- Job: anchors the outer end of a mainspring to the wall of its turning drum.
- The spring is 0.25 mm thick and lies against the wall. Its end has a 3.0 mm hole, which must drop over this part and stay on.
- Measured from the drum's axis, the wall runs from radius 15.0 to 15.8 mm. Toward the drum's open end, from 0.5 mm past the centre of the hook's hole, its outside steps out to 16.0 mm.
- A radial hole of 1.55 mm goes through it, flared at 90 degrees to 2.1 mm at radius 15.8 and, on the side of the step, to 2.5 mm at radius 16.0.
- The hook may not stand out beyond radius 15.8, since the drum turns close to other parts.
- Peak torque on the drum is 0.16 N m, always in the same direction.
- It is never replaced in service. 36 a year.

The pull is 0.16 / 0.0148 = 10.8 N, which is small. The difficulty is fixing a hook in a wall of 0.8 mm with nothing proud outside. A thread would have little more than two turns, so I rivet it. Mild steel spreads cold without cracking, and the blank is simply turned.

The head is 2.8 mm across, so the spring's 3.0 mm hole passes over it. Behind it the neck is 2.0 mm, which leaves a ledge of 0.4 mm all round to keep the spring on. The head's underside stands 0.4 mm off the wall, enough for the 0.25 mm strip.

The neck is wider than the 1.55 mm hole, so its shoulder rests on the wall and sets the depth. The blow of riveting drives the hook inward, off that shoulder, so a steel stake inside the drum must back the head. The punch is flat and 2 mm across, as a wider one would land on the step. The blank's shank is straight, 1.5 mm across and 0.9 mm long. Riveted, it fills the hole and spreads to 2.0 mm in the flare, ending at radius 15.75 mm, 0.05 mm below the lower side of the step. Shear in the shank is 10.8 / 1.89 = 5.7 MPa.

CAD program (CadQuery, mm):

```python
"""Spring hook, drawn as riveted. Along z from the barrel's axis. Its neck stands on the inside of the drum's wall, and its shank is riveted flush into a countersink outside."""

from math import sqrt
import cadquery as cq

DRUM_D = 31.6
DRUM_BORE = 30.0
HOOK_NECK = 2.0
HOOK_HOLE = 1.55
HOOK_SINK = 2.5
MAIN_T = 0.25
HOOK_SEAT, HOOK_SINK_R = sqrt(DRUM_BORE ** 2 - HOOK_NECK ** 2) / 2, DRUM_D / 2 + 0.2

neck, throat, end = DRUM_BORE / 2 - MAIN_T - 0.15, HOOK_SINK_R - (HOOK_SINK - HOOK_HOLE) / 2, DRUM_D / 2 - 0.05

result = (
    cq.Workplane("XZ")
    .polyline([
        (0, neck - 0.35),
        (2.8 / 2, neck - 0.35),
        (2.8 / 2, neck),
        (HOOK_NECK / 2, neck),
        (HOOK_NECK / 2, HOOK_SEAT),
        (HOOK_HOLE / 2, HOOK_SEAT),
        (HOOK_HOLE / 2, throat),
        (HOOK_HOLE / 2 + end - throat, end),
        (0, end),
    ])
    .close()
    .revolve(360, (0, 0), (0, 1))
    .edges("%CIRCLE")
    .edges(cq.selectors.RadiusNthSelector(-1))
    .chamfer(0.05)
)
```
